Each landing leg of a drone is screwed under the lower of two hub plates. By itself that plate would bend, so this part must carry the leg's moment to the upper plate too. Datum: the lower plate's top, above the point where the leg's axis meets its underside; x outward, z up.

- Leg socket under the 3 mm plate: M3 screw places at (-13, ±15) and (19, 0), screws entered from above. Two 4 mm spigots rise 2.5 mm above the plate at (-13, 0) and (10, 0).
- Upper plate: underside at z = 44, 4.5 mm holes at x = -12 and 10.5, y = 0.
- A post, 20 mm high, has its nearest corner at (10.2, 6) on two legs and at (10.2, -6) on the other two. One design must serve all four.
- Load: 500 N upward at the foot, 174 mm farther out, in a hard landing.
- 800 a year.

The foot's load makes 500 N x 174 mm = 87 N m. Between plates 47 mm apart, middle to middle, that becomes a push and pull of about 1.9 kN along them. A wall that stands in the plane of the moment is the direct way to pass it.

The wall is 8 mm thick, 32.5 mm long and 44 mm high. Its thickness keeps it 2 mm from the post, and since the part is symmetrical about the wall it fits all four legs. A 20 mm window takes weight out of the middle.

Below, a T-shaped foot 7 mm thick spreads to the three M3 screws. Two of them stand inboard, where the moment pulls the socket down. Two 4 mm holes receive the spigots, which place the part. Two M4 threads on top take the upper plate's screws.

It is milled from 6061. At 800 a year the plain outline does not call for a casting tool.

CAD program (build123d, mm):

```python
"""Leg bearer. Stands between the plates over a leg socket, whose screws pass through its foot."""

from build123d import *

CLEAR = {2.5: 2.9, 3: 3.4, 4: 4.5, 5: 5.5}  # clearance holes
PITCH = {2.5: 0.45, 3: 0.5, 4: 0.7, 5: 0.8}
HUB_GAP = 44
ROOT_THREAD = 8.5
PILOT_GRIP = 2.5
LEG_SCREWS = [(-13, -15), (-13, 15), (19, 0)]
LEG_EAR_R = 4
LEG_PILOTS = [(-13, 0), (10, 0)]
LEG_PILOT_D = 4
BEARER_W, BEARER_FOOT, BEARER_END, BEARER_SCREWS = 2 * LEG_EAR_R, 7, 15.5, (-12, 10.5)  # passes a leg's moment to both plates
BEARER_BLEND, BEARER_WINDOW_D, BEARER_WINDOW_AT = 5.5, 20, (-1, 21)
ON_BASE = (Align.CENTER, Align.CENTER, Align.MIN)


def corners(sketch, *points):
    return [sketch.vertices().sort_by_distance((*point, 0))[0] for point in points]


def rod_z(d, z0, z1, at=((0, 0),), mode=Mode.ADD):
    """Round features along z."""
    with Locations(*[(x, y, (z0 + z1) / 2) for x, y in at]):
        Cylinder(d / 2, abs(z1 - z0), mode=mode)


def drill(d, depth, at, along):
    """A flat-ended hole from a point, in a direction."""
    with Locations(Plane(at, z_dir=along)):
        Cylinder(d / 2, depth, align=ON_BASE, mode=Mode.SUBTRACT)


def tapped(d, depth, at, along):
    """A blind thread, with the tap drill's hole running on below it."""
    drill(d, depth, at, along)
    drill(d - PITCH[d], depth + 3 * PITCH[d], at, along)


(heel, reach), toe, half = LEG_SCREWS[1], LEG_SCREWS[2][0], BEARER_W / 2
with BuildPart() as bearer:
    with BuildSketch() as foot:
        SlotCenterPoint((heel, 0), (heel, reach), BEARER_W)
        SlotCenterPoint(((heel + toe) / 2, 0), (toe, 0), BEARER_W)
        fillet(corners(foot, (heel + half, half), (heel + half, -half)), BEARER_BLEND)
    extrude(amount=BEARER_FOOT)
    with Locations((heel - half, 0)):
        Box(BEARER_END - heel + half, BEARER_W, HUB_GAP, align=(Align.MIN, Align.CENTER, Align.MIN))
    drill(BEARER_WINDOW_D, BEARER_W, (BEARER_WINDOW_AT[0], half, BEARER_WINDOW_AT[1]), (0, -1, 0))
    rod_z(CLEAR[3], 0, BEARER_FOOT, LEG_SCREWS, Mode.SUBTRACT)
    rod_z(LEG_PILOT_D, 0, PILOT_GRIP + 1, LEG_PILOTS, Mode.SUBTRACT)
    for x in BEARER_SCREWS:
        tapped(4, ROOT_THREAD, (x, 0, HUB_GAP), (0, 0, -1))

result = bearer.part
```
